The two front legs of a spraying drone lean outward toward the ground. A bar between them stops them spreading and carries the radars.

Datum: the bar's middle.

- Each leg is an 18 mm round tube of 6061 aluminium with a 1.5 mm wall. It leans 19 degrees from upright, its top toward the middle.
- The legs' axes cross the bar's axis 276.9 mm to either side. The joints are permanent.
- Two clamps with a 16 mm round bore grip the bar 22 mm to either side of the middle. They carry about 0.3 kg in all.
- In a 3 g landing the legs pull on the bar with about 100 N.
- Wet grass, chemicals and knocks from stubble.
- Yearly need: 300.

The clamps ask for 16 mm round, and the legs are 6061. So the bar is a 16 x 1.5 mm tube of 6061-T6, which welds to the legs without a fitting. It is sawn to length and powder coated with the finished frame.

Strength doesn't set the wall. The landing's 100 N on 68 mm2 is under 2 MPa. The radars at 3 g weigh about 9 N, and in the middle of a 554 mm span they cause 1.2 N m, or 5 MPa. A wall of 1.5 mm matches the legs, so both sides of the weld heat alike, and it resists clamps and knocks.

Both ends are coped to an 18 mm cylinder that leans 19 degrees, one mirrored to the other. The bar then seats round the legs and needs little filler. Its ends stop 6 mm short of the legs' axes, so the cope leaves no thin horns to burn away.

A 3 mm hole through the lower wall only, 240 mm from the middle, vents the bar. Without it, a bar welded all round at both ends is shut, and the air heated inside blows out through the last of the weld. The hole is drilled before welding. It lies about 30 mm from the nearer weld and well clear of the clamps; a drop of sealant shuts it after coating, against spray.

The model, in CadQuery:

```python
"""Crossbar."""

import math
import cadquery as cq

GEAR_D = 18
BRACE_D = 16
GEAR_WALL = 1.5
LEG_LEAN = 19
SKID_X = 312
FOAM_D = 34
SKID_Z = FOAM_D / 2
BRACE_SHORT = 6
VENT_D, VENT_X = 3, 240  # lets heated air out during welding; sealed after coating
CROSSBAR_Z = 119
LEG_SLOPE = math.tan(math.radians(LEG_LEAN))
CROSSBAR_X = SKID_X - LEG_SLOPE * (CROSSBAR_Z - SKID_Z)

half_span = CROSSBAR_X
lean = LEG_LEAN

bar = (
    cq.Workplane("YZ")
    .circle(BRACE_D / 2)
    .circle(BRACE_D / 2 - GEAR_WALL)
    .extrude(half_span - BRACE_SHORT, both=True)
)
for side in (1, -1):
    leg = (
        cq.Workplane("XY")
        .cylinder(3 * BRACE_D, GEAR_D / 2)
        .rotate((0, 0, 0), (0, 1, 0), -side * lean)
        .translate((side * half_span, 0, 0))
    )
    bar = bar.cut(leg)

vent = cq.Workplane("XY", origin=(VENT_X, 0, -BRACE_D / 2)).cylinder(BRACE_D / 2, VENT_D / 2)
bar = bar.cut(vent)  # through the lower wall only

result = bar
```
